- 900 a year, for the slide drives of a laboratory positioner.
- Job: turns a worm wheel one tooth per motor turn, and must not be driven back by the load when the power is off.
- Datum: the motor's mounting face at z = 0, on the shaft axis.
- Motor shaft: 5 mm outside, ends at z = 3, with a 3 mm bore 9 mm deep.
- Wheel: bronze, 50 teeth, module 0.3, pressure angle 14.5 degrees, 2.6 mm wide, cut for a right-hand worm. Its axis crosses at right angles at z = 9.8, 9.6 mm from the shaft axis.
- Room: the worm enters through an 8 mm hole, and a moving table passes at z = 14.6.
- Load: 218 rpm in grease. At a stall the wheel pushes along the worm, away from the motor, with up to 93 N.

One tooth a turn means a single thread. The centre distance leaves a pitch diameter of 4.2 mm, so the lead angle is atan(0.3 / 4.2) = 4.1 degrees, low enough for a friction above about 0.07 to hold the load.

The worm slides on bronze all its life, so it is turned from 420 stainless, hardened to 50 HRC, ground and polished. The thread is 4.8 mm across and runs from z = 5.8 to 13.6, well past the meshing teeth on both sides and 1 mm short of the table. Behind it a 3.3 mm neck, smaller than the 3.45 mm thread root, lets the tool run out. A centre hole in the tip supports the free end for grinding.

The shank goes 8 mm into the shaft. Most of it is a 2.99 mm pilot that centres the worm. The last 2.4 mm is a 3.04 mm knurl that bites and carries the torque. It alone also keeps the wheel from pulling the worm out of the shaft: 93 N on its 20 mm² is 4.7 MPa, which at a friction of 0.12 takes a mean pressure of about 40 MPa, and a hard knurl pressed in 0.04 mm oversize gives more than that. A 4.8 mm collar stops against the shaft's end and sets the depth.

The model, in build123d:

```python
"""Worm."""

from math import pi, radians, tan
from build123d import *

LEAD_IN = 0.3
SHAFT_BORE = 3
SHAFT_END = 3
MODULE = 0.3
PRESSURE = 14.5
WORM_D, WORM_TIP, WORM_START, WORM_COLLAR, WORM_NECK_D = 4.8, 13.6, 5.8, 3.8, 3.3
CENTRE_HOLE_D = 1.4
WORM_SHANK_D, WORM_SHANK_L, WORM_KNURL_D, WORM_KNURL_L = SHAFT_BORE - 0.01, 8, SHAFT_BORE + 0.04, 2.4  # a pilot centres it and a knurl drives it
WORM_PD = WORM_D - 2 * MODULE
WORM_ROOT = WORM_PD - 2.5 * MODULE
LEAD = pi * MODULE
WORM_GAP = LEAD / 2 - 2.5 * MODULE * tan(radians(PRESSURE))  # width of the groove's root
AXLE_Z = 9.8


def turned(profile, mode=Mode.ADD):
    """A profile of (diameter, z) points, turned about z."""
    with BuildSketch(Plane.XZ) as half:
        Polygon(*[(d / 2, z) for d, z in profile], align=None)
    revolve(half.sketch, Axis.Z, mode=mode)


flank = 2.25 * MODULE + 0.1
wide = WORM_GAP / 2 + flank * tan(radians(PRESSURE))
tail, knurl = SHAFT_END - WORM_SHANK_L, SHAFT_END - WORM_KNURL_L
with BuildPart() as worm:
    turned([(0, tail), (WORM_SHANK_D - 2 * LEAD_IN, tail), (WORM_SHANK_D, tail + 2 * LEAD_IN), (WORM_SHANK_D, knurl), (WORM_KNURL_D, knurl + LEAD_IN),
            (WORM_KNURL_D, SHAFT_END), (WORM_D, SHAFT_END), (WORM_D, WORM_COLLAR), (WORM_NECK_D, WORM_COLLAR), (WORM_NECK_D, WORM_START), (WORM_D, WORM_START), (WORM_D, WORM_TIP),
            (CENTRE_HOLE_D, WORM_TIP), (0, WORM_TIP - CENTRE_HOLE_D / 2 / tan(radians(30)))])
    with BuildLine() as path:
        Helix(LEAD, LEAD, WORM_ROOT / 2)
    with BuildSketch(Plane.XZ, mode=Mode.PRIVATE) as groove:
        Polygon((WORM_ROOT / 2, -WORM_GAP / 2), (WORM_ROOT / 2 + flank, -wide), (WORM_ROOT / 2 + flank, wide), (WORM_ROOT / 2, WORM_GAP / 2), align=None)
    turn = sweep(groove.sketch, path.line, is_frenet=True, mode=Mode.PRIVATE)
    for k in range(-6, 5):
        with Locations((0, 0, AXLE_Z + (k + 0.5) * LEAD)):
            add(turn, mode=Mode.SUBTRACT)

result = worm.part
```
